We need a folding rest for the right foot of a wheelchair user, 200 a year. Datum is the middle of its hinge axis, with x forward along the axis, y toward the chair's middle and z up. The axis rises 11.5 degrees toward the front, and z leans back with it.

The hinge is an 8 mm pin, 80 mm long. It is held in a fixed block that spans x = -14 to 14 and is rounded to 9 mm about the pin. A 2 mm rubber washer, 16 mm across, goes on each side of the block and should be squeezed to 1.7 mm, so that friction holds the rest up. When down, the rest lies on the block's ledge at z = -10, which reaches to y = 30. When up, it leans on the block's corner at y = -12, z = 34.

The chair's middle is at y = 214, and the other foot's rest comes up to it. Half the rider's weight, 500 N, may stand at y = 105. Shoes are often wet, and the surface is wiped with disinfectant.

Standing on the plate bends it over the end of the ledge: 500 N × 75 mm = 37.5 N m. That calls for depth with little weight, so the plate is a skin on ribs.

- **Depth:** 20 mm at the hinge, thinning to about 12 mm at the free edge, where the bending fades.
- **Skin and ribs:** 3 mm skin and rim, 2.4 mm ribs, five of them running out from the hinge. Averaged over the plate's width, this gives about 20 MPa at the ledge, low for glass-filled nylon. The block supports only 28 mm of that width, so it needs a load test.
- **Reach:** 209 mm, which stops 5 mm short of the chair's middle.
- **Knuckles:** they stand 15.7 mm either side of centre, so each washer is squeezed to 1.7 mm. The bore is 8.3 mm, so the plate turns freely on the pin.
- **Grip:** seven shallow grooves in the tread, 4 mm wide and 0.6 mm deep. They run along y, across the shoe, from y = 50 to 182, and lie 17 mm apart. Grooves that ran fore and aft would lie the way a wet shoe slides down the slope, and would hardly hold it.

A ribbed plate suits moulding, though these ribs are thick for their skin: 2.7 mm at the root, 90% of its 3 mm, where about 60% is usual. Sink marks will show in the tread above them; they cost looks, and thinner ribs would cost strength. The pockets open downward and the outer walls lean 1 degree each way from a parting line at pin height. The bore lies across the way the mould opens, so it is drilled afterwards. PA6-GF30 keeps the ribs stiff.

CAD program (CadQuery, mm):

```python
"""Right footplate."""

import math
import cadquery as cq

DRAFT = 1  # degrees, on the outer walls
FOOT_FROM, FOOT_TO, FOOT_REACH, FOOT_R, FOOT_SKIN, FOOT_PIN = -45, 102, 209, 10, 3, (8, 80)
FOOT_BORE, FOOT_RIB, FOOT_RIBS = FOOT_PIN[0] + 0.3, 2.4, ((-32, -12, 12, 32, 66), (28, 90, 150))
BLOCK_L = 28
KNUCKLE_GAP = 1.7


def outline(workplane, corners):
    """Draws a closed polygon through (x, y) or (x, y, radius); the first corner is sharp."""
    drawn = workplane.moveTo(*corners[0])
    for before, corner, after in zip(corners, corners[1:], corners[2:] + corners[:1]):
        if len(corner) == 2:
            drawn = drawn.lineTo(*corner)
            continue
        here, radius = cq.Vector(*corner[:2]), corner[2]
        back, ahead = ((cq.Vector(*other[:2]) - here).normalized() for other in (before, after))
        half = back.getAngle(ahead) / 2
        cut = radius / math.tan(half)
        start, end = here + back * cut, here + ahead * cut
        middle = here + (back + ahead).normalized() * (radius / math.sin(half) - radius)
        drawn = drawn.lineTo(start.x, start.y).threePointArc((middle.x, middle.y), (end.x, end.y))
    return drawn.close()


def foot_plan(inset=0):
    """Two knuckles lie either side of the hinge block."""
    gap, end, rear, front, edge = BLOCK_L / 2 + KNUCKLE_GAP + inset, FOOT_PIN[1] / 2 + 5 - inset, FOOT_FROM + inset, FOOT_TO - inset, inset - FOOT_R
    notch, tip = FOOT_R + 4 + inset, FOOT_REACH - inset
    return [
        (rear, edge), (-gap, edge), (-gap, notch, 1 + inset), (gap, notch, 1 + inset), (gap, edge), (end, edge), (end, 8 + inset, 2 + inset),
        (front, 16 + inset, 26 - inset), (front, tip, 45 - inset), (rear, tip, 22 - inset),
    ]


def footplate_pockets():
    """They lie between the ribs, and open downward."""
    cells = (
        cq.Sketch()
        .face(outline(cq.Workplane("XY"), foot_plan(FOOT_SKIN)).val())
        .push([(x, FOOT_REACH / 2) for x in FOOT_RIBS[0]])
        .rect(FOOT_RIB, 2 * FOOT_REACH, mode="s")
        .reset()
        .push([(0, y) for y in FOOT_RIBS[1]])
        .rect(2 * FOOT_TO, FOOT_RIB, mode="s")
        .reset()
    )
    inner = FOOT_R - FOOT_SKIN
    side = outline(
        cq.Workplane("YZ", origin=(-FOOT_TO, 0, 0)),
        [(-inner, -FOOT_R), (FOOT_REACH, -FOOT_R), (FOOT_REACH, inner), (0.5 - inner, inner, inner)],
    ).extrude(2 * FOOT_TO)
    return (
        cq.Workplane("XY", origin=(0, 0, -FOOT_R))
        .placeSketch(cells)
        .extrude(2 * FOOT_R - FOOT_SKIN, taper=DRAFT / 2)
        .intersect(side)
    )


def footplate_moulding():
    upper = outline(cq.Workplane("XY"), foot_plan()).extrude(FOOT_R, taper=DRAFT)
    lower = outline(cq.Workplane("XY"), foot_plan()).extrude(-FOOT_R, taper=DRAFT)
    side = (
        cq.Workplane("YZ", origin=(-FOOT_TO - 1, 0, 0))
        .moveTo(0, -FOOT_R)
        .lineTo(60, -FOOT_R)
        .lineTo(FOOT_REACH + 1, -2)
        .lineTo(FOOT_REACH + 1, FOOT_R)
        .lineTo(0, FOOT_R)
        .threePointArc((-FOOT_R, 0), (0, -FOOT_R))
        .close()
        .extrude(2 * (FOOT_TO + 1))
    )
    # tread, across the shoe
    tread = (
        cq.Workplane("XY", origin=((FOOT_FROM + FOOT_TO) / 2, 116, FOOT_R))
        .rarray(17, 1, 7, 1)
        .slot2D(132, 4, 90)
        .extrude(-0.6)
    )
    return upper.union(lower).intersect(side).cut(footplate_pockets()).cut(tread)


pin_hole = cq.Workplane("YZ", origin=(-FOOT_TO - 1, 0, 0)).circle(FOOT_BORE / 2).extrude(2 * (FOOT_TO + 1))

result = footplate_moulding().cut(pin_hole)
```
